- Last gear of a toy robot's drive; it turns the wheel's axle. 200,000 a year.
- Driven by a nylon pinion: 10 teeth, module 0.5, 20 degrees, profile shift +0.4, tip radius 3.15 mm, axes 11.0 mm apart. Ratio 3.4:1.
- Datum: the gearbox's inner floor. The pinion's teeth run from 0.2 to 3.2 mm above it; from 3.2 mm up, another gear passes overhead. The side walls are 9.8 mm from the axle; a screw boss in one corner comes to 9.1 mm from it, over the gear's full height.
- Axle: 2.0 mm steel, knurled from 0.3 to 2.7 mm above the floor; it turns with the gear and passes through the floor in a 2.1 mm hole.
- Torque: 0.02 N m running at 143 rpm, 0.066 N m stalled.
- Greased, indoors.

A ratio of 3.4 on 10 teeth asks for 34. The centre distance is the standard one, so the pinion's shift of +0.4 has to be met by −0.4 here. The teeth are thinned by 0.08 mm for backlash, since moulded gears and their bores vary.

Acetal is the usual partner for a nylon pinion: both wear less than like on like. Stalled, the mesh carries 0.066 / 0.0085 = 7.8 N. At a tooth's tip, 1.1 mm above a root 0.73 mm thick and 2.4 wide, that is 6 × 7.8 × 1.1 / (2.4 × 0.73²) = 40 MPa, which acetal, with a yield near 65, bears for the moment of a stall.

The teeth stand from 0.3 to 2.7 mm above the floor and clear the gear overhead by 0.5 mm. A 5 mm collar reaches to 0.1 mm from the floor, so that it rubs there and the teeth don't.

The bore is 1.94 mm, pressed onto the knurl. The tip diameter of 17.6 mm leaves 1 mm to the side walls and 0.3 mm to the screw boss.

CAD program (CadQuery, mm):

```python
"""Output gear. z = 0 is the outside of the gearbox's floor; the inner floor, the brief's datum, lies at z = CASE_T."""

import math
import cadquery as cq

PIN_TIGHT = 1.94
MODULE, SHIFT, BACKLASH, TIP_RELIEF = 0.5, 0.4, 0.08, 0.05  # contact ratio 1.27 to 1.38, and over 1.1 with the bores' play
STAGES = ((8, 32), (10, 36), (10, 34))  # 49:1
GEAR_PLANES = ((7.1, 9.2), (4.5, 6.6), (1.6, 4.0))
CASE_T = 1.3


def teeth(count, shift, start, end):
    """Involute teeth of 20 degrees. A pinion has a tooth on +x; a wheel has a gap there, and is thinned by the backlash."""
    pitch, angle = MODULE * count / 2, math.radians(20)
    base = pitch * math.cos(angle)
    root = pitch - MODULE * (1.25 - shift)
    tip = pitch + MODULE * (1 + shift) - (TIP_RELIEF if shift > 0 else 0)

    def involute(r):
        a = math.acos(min(base / r, 1))
        return math.tan(a) - a

    def half(r):
        thickness = MODULE * (math.pi / 2 + 2 * shift * math.tan(angle)) - (0 if shift > 0 else BACKLASH)
        return thickness / (2 * pitch) + involute(pitch) - involute(r)

    low = max(base, root)
    mid = (low + tip) / 2
    profile = cq.Workplane("XY", origin=(0, 0, start))
    for k in range(count):
        middle = (k + (0 if shift > 0 else 0.5)) * 2 * math.pi / count

        def at(r, a):
            return (r * math.cos(middle + a), r * math.sin(middle + a))

        foot = at(root, -half(low))
        profile = profile.lineTo(*foot) if k else profile.moveTo(*foot)
        if root < base:
            profile = profile.lineTo(*at(low, -half(low)))
        profile = (
            profile.threePointArc(at(mid, -half(mid)), at(tip, -half(tip)))
            .lineTo(*at(tip, half(tip)))
            .threePointArc(at(mid, half(mid)), at(low, half(low)))
        )
        if root < base:
            profile = profile.lineTo(*at(root, half(low)))
    return profile.close().extrude(end - start)


boss_z = CASE_T + 0.1
boss = cq.Workplane("XY", origin=(0, 0, boss_z)).circle(5 / 2).extrude(GEAR_PLANES[2][0] - boss_z)
bore = cq.Workplane("XY").circle(PIN_TIGHT / 2).extrude(12)

result = teeth(STAGES[2][1], -SHIFT, *GEAR_PLANES[2]).union(boss).cut(bore)
```
